Three small blades swing freely under the disc of a robotic mower. This part is the pivot of one blade and holds it to the disc. Heights count down from the disc's underside.

- Blade: 0.6 mm thick, with a hole of 6.3 mm. It must swing all the way round without binding on dried grass.
- Disc: M4 insert, 5 mm across and 6 mm deep, flush with the underside; the hole behind it is 1.5 mm deeper.
- The pivot circles at 84 mm radius and 2,500 rpm; the blade pulls sideways with 15 N, and more when it strikes a stone.
- The owner changes blades from below with a common hand tool.
- At the lowest cut the ground is 21 mm away, and the part rubs through grass.
- Wet use outdoors.
- 30,000 a year.

The blade must stay loose while the screw is tight, so this is a shoulder screw. The shoulder is 6 mm across in the 6.3 mm hole, and 1 mm long for a 0.6 mm blade. It seats on the insert and disc and leaves 0.4 mm of play.

At 30,000 a year it is cold headed from 23MnB4, with a rolled thread. The spin alone loads it lightly: 15 N over the 7.5 mm² neck is 2 MPa in shear. Stones set the demand, so it is hardened and tempered, then zinc coated.

The head is 11 mm wide, to hold the blade well beyond its hole, but only 2.5 mm high. Its rim is coned so that grass slides off. A 3 mm hexagon socket, 1.8 mm deep, takes a common key. Between shoulder and thread a 1 mm neck lets the shoulder seat fully. The M4 end reaches 6 mm into the disc, the whole insert.

With a plain thread, nothing keeps the screw from working loose while the blade swings and strikes, and a lost screw throws the blade. So the thread has a nylon locking patch, 3 mm long and starting 1.5 mm from the tip, which is put on after the zinc. The bare tip lets the screw start by hand, and the whole patch grips inside the insert. The patch wears, so new screws go with new blades.

The model, in CadQuery:

```python
"""Blade screw. z points up into the disc; z = 0 is the head's bearing face, 1 mm below the disc's underside."""

import cadquery as cq

SHOULDER_D = 6
BLADE_SCREW_HEAD = (11, 2.5)
INSERT = (5, 6)
BLADE_SOCKET, RELIEF = (3, 1.8), (3.1, 1)  # across flats, depth; the groove between thread and shoulder
DISC_Z = 1


def blade_screw_outline(shank):
    (head, high), tip = BLADE_SCREW_HEAD, DISC_Z + INSERT[1]
    return [(0, -high), (head / 2 - 1.5, -high), (head / 2, -1), (head / 2, 0), (SHOULDER_D / 2, 0), (SHOULDER_D / 2, DISC_Z),
            (RELIEF[0] / 2, DISC_Z), (RELIEF[0] / 2, DISC_Z + RELIEF[1]), (shank / 2, DISC_Z + RELIEF[1]),
            (shank / 2, tip - 0.4), (1.6, tip), (0, tip)]


def make_blade_screw():
    # The thread has a nylon locking patch from z = 2.5 to 5.5; both are drawn smooth
    screw = cq.Workplane("XZ").polyline(blade_screw_outline(4)).close().revolve(360, (0, 0), (0, 1))
    socket = (
        cq.Workplane("XY")
        .workplane(offset=-BLADE_SCREW_HEAD[1])
        .polygon(6, BLADE_SOCKET[0], circumscribed=True)
        .extrude(BLADE_SOCKET[1])
        .rotate((0, 0, 0), (0, 0, 1), 30)
    )
    return screw.cut(socket)


result = make_blade_screw()
```
